- Closes each end of a long cover over a robot's table axis, and holds that cover up.
- Datum: axis middle for x, z from the bench.
- Axis end block: flat face 100 wide, top at z = 142, M4 threads at x = ±44, z = 137.
- Cover: 120 wide, z = 143 to 157, its end flush with the block's face, M3 threads at x = ±56, z = 153. It weighs about 0.6 kg and does not touch the block.
- Decks beside the axis: top at z = 129.
- A panel lip ends 3 mm from the block's face.
- A hand may press on the cover with 50 N.
- 600 a year.

Block and cover end in the same plane but stay 1 mm apart, so one flat plate can bridge them. Two M4 screws fix it to the block, and two M3 screws hang the cover from it. Pressed at one end, the cover loads a cap with about 53 N, roughly 27 N a side, which is little for these screws.

The plate is 2 mm 5052-H32. That leaves 1 mm to the panel's lip. It is 120 mm wide, like the cover, and runs from z = 129.5, just clear of the decks, up to the cover's top at 157. It therefore hides the open end and the gap below it. The corners are rounded by 1.5 mm.

All features lie in one plane, so laser cutting makes the piece complete. The holes are 4.5 and 3.4 mm, with enough play to set the cover straight before tightening.

The part in CadQuery (millimetres):

```python
"""Y end cap. It lies flat: y is the height above the bench, the brief's z; z = 0 bears on the end block."""

import cadquery as cq

SIDES = (1, -1)
CLEAR = {3: 3.4, 4: 4.5, 5: 5.5, 6: 6.6, 8: 9}
DECK_T, DECK_Z = 2, 127
CAP_T = 2
PORT_Y = 44
Y_COVER_W = 120
Y_COVER_TOP = 157
Y_COVER_PORT, Y_CAP_SCREW_Z = (56, 153), 137

CAP_BOTTOM = DECK_Z + DECK_T + 0.5

result = (
    cq.Workplane("XY")
    .center(0, (CAP_BOTTOM + Y_COVER_TOP) / 2)
    .rect(Y_COVER_W, Y_COVER_TOP - CAP_BOTTOM)
    .extrude(CAP_T)
    .edges("|Z")
    .fillet(1.5)
    .copyWorkplane(cq.Workplane("XY", origin=(0, 0, CAP_T)))
    .pushPoints([(s * PORT_Y, Y_CAP_SCREW_Z) for s in SIDES])
    .hole(CLEAR[4])
    .copyWorkplane(cq.Workplane("XY", origin=(0, 0, CAP_T)))
    .pushPoints([(s * Y_COVER_PORT[0], Y_COVER_PORT[1]) for s in SIDES])
    .hole(CLEAR[3])
)
```
